The aileron servo of a drone's right wing is reached from below, through a window in the lower skin. Design the lid.

The window is 39.4 mm spanwise by 46.4 mm along the flow, with 3 mm corners. Inside it a frame leaves a ledge about 1.2 mm wide all round, 1.18 mm under the wing's outer surface. From the window's centre, two screw posts stand at 16 mm inboard, 19.5 mm aft, and at 16 mm outboard, 19.5 mm forward. Their tops are about 1.6 mm under the outer surface, in recesses 6.5 mm across, and take 2.2 mm tapping screws with 4.2 mm heads. The surface is gently curved and the lid should carry it on. Air load is about 1 N. It comes off for every servo change. 300 a year.

With only 1 N on it, the lid can be as thin as the skin around it. I make it 1.08 mm thick, curved outside and inside with the wing, so it lies flush and stays 0.1 mm off the ledge. Sintered nylon gives the curve without a tool and stands being unscrewed often.

It measures 38.4 x 45.4 mm, which leaves a 0.5 mm seam all round for paint and print tolerance and still overlaps the ledge.

A 1.08 mm sheet is too thin under screw heads. At both posts there is a pad 5.5 mm across and 2 mm thick that drops into the recess and bears on the post, so tightening does not bend the lid. The pads stand about 0.4 mm proud outside. Two screws on a diagonal hold all four corners well enough at this load.

The part in build123d (millimetres):

```python
"""Right aileron servo cover. The origin is on the aileron's hinge line, at the middle of its length; x runs inboard along that line, y aft, z up.
The window's centre is at x 13.5, y -58, and the lid's outer face looks down."""

import math
from collections import namedtuple
from build123d import *

BOND = 0.1
SKIN_BOND = 0.18
SEAM = 0.5  # round hatches and covers
Foil = namedtuple("Foil", "stations shapes wall bond")
TRAILING_EDGE = 0.7  # height of each skin there
TIP_TURNS = (0, 15, 30, 45, 58, 70, 80, 87)
HALF_SPAN, ROOT_X, ROOT_CHORD, TIP_NOSE, TIP_TAIL, WING_TIP = 1150, 105, 254, 9, 164, 62
WING_SHAPES, WING_WALL = {1: (0.27, 0.41, 0.27), -1: (0.10, 0.0, 0.04)}, 1.0
Flap = namedtuple("Flap", "length gap chord hinges seat travel")
AILERON, AILERON_X = Flap(578, 2, 44, (-250, -60, 60, 250), 5.5, 20), 785
LINK = 50
BALL_X = 4.4
SERVO_BAY = (37, 44)
SERVO_BAY_AT = (-13.5, -58)
SERVO_BAY_WALL = 2.4
COVER_SCREWS, COVER_PAD = ((-29.5, -38.5), (2.5, -77.5)), (5.5, 2)


def curve(points, ends=None):
    return Edge.make_spline(points, ends, parameters=list(range(len(points))), scale=False)


def panel(straight, half_span, tip, nose, tail, full, rounding):
    """Stations of a straight-tapered panel whose leading edge rounds off into the tip."""
    stations = [(x, nose(x), tail(x), full(x)) for x in straight]
    for turn in map(math.radians, TIP_TURNS):
        x = half_span - tip + tip * math.sin(turn)
        back = rounding * (1 - math.cos(turn)) * (tail(x) - nose(x))
        stations.append((x, nose(x) + back, tail(x), full(x) * math.cos(turn) ** 0.3))
    return stations


def along_wing(root, tip):
    return lambda x: root + (tip - root) * (x - ROOT_X) / (HALF_SPAN - ROOT_X)


WING = Foil(tuple(panel((90, 280, 470, 650, 800, 915, 995, 1042, 1070), HALF_SPAN, WING_TIP, along_wing(0, TIP_NOSE),
                        along_wing(ROOT_CHORD, TIP_TAIL), along_wing(1, 1), 0.6)), WING_SHAPES, WING_WALL, SKIN_BOND)


def station_at(foil, x):
    a, b = next((a, b) for a, b in zip(foil.stations, foil.stations[1:]) if x <= b[0])
    return tuple(p + (q - p) * (x - a[0]) / (b[0] - a[0]) for p, q in zip(a, b))


def height(foil, station, y, side, inset=0.0):
    """How far that side lies from the chord plane at y, inset under the outer skin."""
    (_, nose, tail, full), (a, b, c) = station, foil.shapes[side]

    def outer(y):
        s = max((y - nose) / (tail - nose), 0)
        return full * (tail - nose) * math.sqrt(s) * (1 - s) * (a * (1 - s) ** 2 + 2 * b * s * (1 - s) + c * s * s) + TRAILING_EDGE * s

    return outer(y) - inset * math.hypot(1, (outer(y + 0.01) - outer(y)) / 0.01)


def skin_z(foil, x, y, side, inset=0.0):
    return side * height(foil, station_at(foil, x), y, side, inset)


def flank(foil, station, side, inset=0.0, y0=None, y1=None, sweep=0.0):
    """One side of the section, from y0 or the leading edge to y1 or the trailing edge."""
    x, y1 = station[0] - inset * math.sin(sweep), station[2] - max(inset, 0) if y1 is None else y1
    if y0 is not None:
        ys = [y0 + (y1 - y0) * k / 7 for k in range(8)]
        return curve([Vector(x, y, side * height(foil, station, y, side, inset)) for y in ys])
    y0 = station[1] + inset * math.cos(sweep)
    ys = [y0 + (y1 - y0) * (1 - math.cos(k * math.pi / 28)) for k in range(1, 15)]
    return curve([Vector(x, y0, 0), *(Vector(x, y, side * height(foil, station, y, side, inset)) for y in ys)])


def outline(foil, station, inset, y0=None, y1=None):
    """Both sides of the section as one closed line."""
    top, bottom = (flank(foil, station, side, inset, y0, y1) for side in (1, -1))
    front = [] if y0 is None else [Edge.make_line(top @ 0, bottom @ 0)]
    return Wire([top, Edge.make_line(top @ 1, bottom @ 1), bottom, *front])


def spot(place, *point):
    return tuple((place * Pos(*point)).position)


HingeLine = namedtuple("HingeLine", "foil flap place radius drop horn_x")


def hinge_line(foil, flap, x, horn_x=0.0):
    y = station_at(foil, x)[2] - flap.chord
    ends = [station_at(foil, x + k * flap.length / 2) for k in (-1, 1)]
    sweep = math.degrees(math.atan2(ends[1][2] - ends[0][2], flap.length))
    top, bottom = (min(height(foil, s, s[2] - flap.chord, side) for s in ends) for side in (1, -1))
    drop = round((top - bottom) / 2, 1)
    return HingeLine(foil, flap, Pos(x, y, drop) * Rot(0, 0, sweep), round((top + bottom) / 2, 1), drop, horn_x)


AILERON_LINE = hinge_line(WING, AILERON, AILERON_X)


def linkage(line):
    return line.place * Pos(line.horn_x, 0, 0)


def bay_stretch(line, inset):
    """The flying surface round a servo bay, in the linkage's frame."""
    x, y, _ = spot(linkage(line), *SERVO_BAY_AT, 0)
    y0 = max(y - 30, station_at(line.foil, x - 26)[1] + 8)
    return Solid.make_loft([outline(line.foil, station_at(line.foil, x + k), inset, y0, y + 30) for k in (-26, -13, 0, 13, 26)]).moved(linkage(line).inverse())


def cover_screws(line, side):
    """Where the screw heads bear on a servo cover, in the linkage's frame; z points out."""
    skin = lambda x, y: skin_z(line.foil, *spot(linkage(line), x, y, 0)[:2], side) - line.drop
    return [Pos(x, y, round(skin(x, y) + 0.4 * side, 1)) * Rot(90 - 90 * side, 0, 0) for x, y in COVER_SCREWS]


def servo_cover(line, side=-1, slotted=False):
    with BuildPart() as cover:
        with BuildSketch():
            with Locations(SERVO_BAY_AT):
                RectangleRounded(*(size + SERVO_BAY_WALL - 2 * SEAM for size in SERVO_BAY), 3 - SEAM)
            if slotted:
                with Locations((BALL_X - 1, -LINK)):
                    RectangleRounded(12, 22, 2, mode=Mode.SUBTRACT)
        extrude(amount=side * 30)
        add(bay_stretch(line, 0), mode=Mode.INTERSECT)
        add(bay_stretch(line, line.foil.wall + line.foil.bond - BOND), mode=Mode.SUBTRACT)
        with Locations(*cover_screws(line, side)):
            Cylinder(COVER_PAD[0] / 2, COVER_PAD[1], align=(Align.CENTER, Align.CENTER, Align.MAX))
            Hole(1.2, 4)
    return cover.part


part = servo_cover(AILERON_LINE)

with BuildPart() as other:
    mirror(part, Plane.YZ)

result = other.part
```
